Paper sacks have lumpy tops, so a steel suction cup that lifts them needs a soft edge that seals on a face of 600 x 400 mm. The cup's wall measures 396 x 196 mm outside with 55 mm corners; 16 mm above its lower edge it has 5.5 mm holes for M5 screws, four on each long side at 45 and 132 mm either side of the middle, and one in the centre of each end. The edge works in dry flour dust at up to 200 mbar of vacuum, touches down twice a minute over two shifts, must be replaceable, and is needed 60 times a year plus spares.

A soft edge has to bend over lumps and survive constant rubbing on paper. Natural rubber does both, and there is no oil here to attack it. It is 3 mm thick throughout.

A straight collar fits over the wall and reaches 43 mm above its lower edge. Ten 5.5 mm holes match the wall's, and outside air presses the collar on as soon as vacuum builds. Below, the rubber flares out at 38° and ends in a flat hem 66 mm under the wall. The hem is 516 x 316 mm outside, so about 42 mm of sack is left on every side for careless placing.

An edge glued up from sheet would have seams at the corners, where it must stretch most. Pressing it in a two-part mould avoids them. The mould parts along the hem, the flare releases by itself, and the rubber stretches off the pins that form the holes.

The model, in FreeCAD:

```python
"""Skirt, the right way up. z = 0 is the top of the cup, 150 mm above the lower edge of its wall."""

import FreeCAD as App
import Part
from FreeCAD import Vector
from math import radians, tan

CLEAR = {4: 4.5, 5: 5.5, 6: 6.6, 8: 9, 10: 11, 12: 13.5, 20: 22}
CUP_L = 396
CUP_W = 196
CUP_R = 55
SKIRT_T, SKIRT_TOP, SKIRT_KNEE, SKIRT_HEM, SKIRT_FLARE = 3, -107, -144, -216, 38
SKIRT_SCREW_Z, SKIRT_SCREWS_X = -134, (-132, -45, 45, 132)
NEAR = Vector(0, -1, 0)
FAR = Vector(0, 1, 0)
FORWARD, BACKWARD = Vector(1, 0, 0), Vector(-1, 0, 0)
SIDES = (NEAR, FAR)
# Each screw: its point on the cup's wall and its outward direction
SKIRT_SCREWS = [*((Vector(x, 0, SKIRT_SCREW_Z) + side * (CUP_W / 2), side) for side in SIDES for x in SKIRT_SCREWS_X),
                *((Vector(0, 0, SKIRT_SCREW_Z) + way * (CUP_L / 2), way) for way in (FORWARD, BACKWARD))]


def hole(d, z0, z1, on):
    point, direction = on
    return Part.makeCylinder(d / 2, z1 - z0, point + direction * z0, direction)


def cup_outline(grow, z):
    x, y = CUP_L / 2 - CUP_R, CUP_W / 2 - CUP_R
    centres = [Vector(x, y, z), Vector(-x, y, z), Vector(-x, -y, z), Vector(x, -y, z)]
    corners = [Part.makeCircle(CUP_R + grow, centre, Vector(0, 0, 1), 90 * i, 90 * (i + 1))
               for i, centre in enumerate(centres)]
    edges = []
    for i, corner in enumerate(corners):
        following = corners[(i + 1) % 4]
        edges += [corner, Part.makeLine(corner.Vertexes[-1].Point, following.Vertexes[0].Point)]
    return Part.Wire(edges)


def skirt_body(wall):
    """Collar and flare as one solid: the skirt's outside, or with no wall the room in it."""
    knee = SKIRT_KNEE + wall * tan(radians(SKIRT_FLARE / 2))
    collar, hem = cup_outline(wall, knee), cup_outline(wall + (knee - SKIRT_HEM) * tan(radians(SKIRT_FLARE)), SKIRT_HEM)
    flare = Part.makeLoft([hem, collar], True, True)
    return flare.fuse(Part.Face(collar).extrude(Vector(0, 0, SKIRT_TOP - knee))).removeSplitter()


outside, inside = skirt_body(SKIRT_T), skirt_body(0)
part = outside.cut(inside)
part = part.cut([hole(CLEAR[5], -1, 2 * SKIRT_T, on=place) for place in SKIRT_SCREWS])

result = part.removeSplitter()
Part.show(result)
```
